- Keeps a sensing electrode apart from the driven guard behind it, under the flat end of a robot joint's shell.
- Datum: the centre of the round end face. The shell parts at y = 0, and this piece lies in one half.
- Electrode, 0.2 mm foil on the shell: half rings 4.5 wide at radii 17, 35 and 53, and a 4.5 mm spine on the y axis. It ends 5.5 mm from the parting line.
- Shell stops, Ø8, stand at radius 44: at 45° and 165° in one half, at 15° and 135° in the other.
- Screw blocks begin at x = ±58. The shell's side wall is at radius 66.5.
- A lead's core is soldered to the spine at y = 44 after bonding.
- 200 a year; light, no load.

Light weight and an even gap between two conductors call for foam sheet. At 1 mm it keeps electrode and guard apart and still bonds flat. It is laser-cut, with no forming.

The outline is a half disc of radius 60, which reaches 4.75 mm past the outer ring, so electrode and guard can't touch round its edge. It starts 0.5 mm from the parting line, and the sides are cut straight at x = ±57.5 to clear the screw blocks, which leaves 2.25 mm past the ring there.

Four Ø9 holes at radius 44 clear the stops by 0.5 mm. Each half shell uses only two of them, but with all four the same piece fits either half. They fall between the rings at 35 and 53, so no electrode is laid bare there. A 4 mm square window on the spine lets the lead's core reach the copper.

CAD program (build123d, mm):

```python
"""Face insulator."""

import math
from dataclasses import dataclass
from build123d import *

WALL = 2.5
BARREL_R = 69
NOTCH = (60, 69)
FOIL = 0.2
INSULATOR = 1
STRIP = 4.5
GUARD_RIM = 5
WINDOW = 4


def polar(r, angle, z=0.0):
    return r * math.cos(math.radians(angle)), r * math.sin(math.radians(angle)), z


LID_STOP, LID_STOP_AT, LID_STOPS = 8, 44, (45, 165)  # the shell's stops: diameter, radius, and angles in one half


@dataclass(frozen=True)
class Layer:
    """depth: from the shell's wall."""
    name: str
    material: str
    finish: str
    depth: float
    thick: float


ELECTRODE = Layer("electrode", "copper", "copper", 0, FOIL)
INSULATION = Layer("insulator", "foam", "black foam", FOIL, INSULATOR)
FACE_RINGS = (53, 35, 17)
FACE_RIM = 7
FACE_EDGE = 0.5


def face_window(rings):
    return Pos(0, (rings[0] + rings[1]) / 2)


rings = FACE_RINGS
layer = INSULATION

with BuildPart() as part:
    with BuildSketch():
        if layer is ELECTRODE:
            for r in rings:
                Circle(r + STRIP / 2)
                Circle(r - STRIP / 2, mode=Mode.SUBTRACT)
            with Locations((0, rings[-1])):
                Rectangle(STRIP, rings[0] - rings[-1], align=(Align.CENTER, Align.MIN))
        else:
            Circle(rings[0] + FACE_RIM)
            with Locations(face_window(rings)):
                Rectangle(WINDOW, WINDOW, mode=Mode.SUBTRACT)
            if rings is FACE_RINGS:  # it clears the corner notches and the stops, in either half
                Rectangle(2 * (NOTCH[0] - WALL), 2 * BARREL_R, mode=Mode.INTERSECT)
                with Locations(*[polar(LID_STOP_AT, angle) for a in LID_STOPS for angle in (a, 180 - a)]):
                    Circle(LID_STOP / 2 + 0.5, mode=Mode.SUBTRACT)
        split(bisect_by=Plane.XZ.offset(-FACE_EDGE - GUARD_RIM * (layer is ELECTRODE)), keep=Keep.BOTTOM)
    extrude(amount=layer.thick)

result = part.part
```
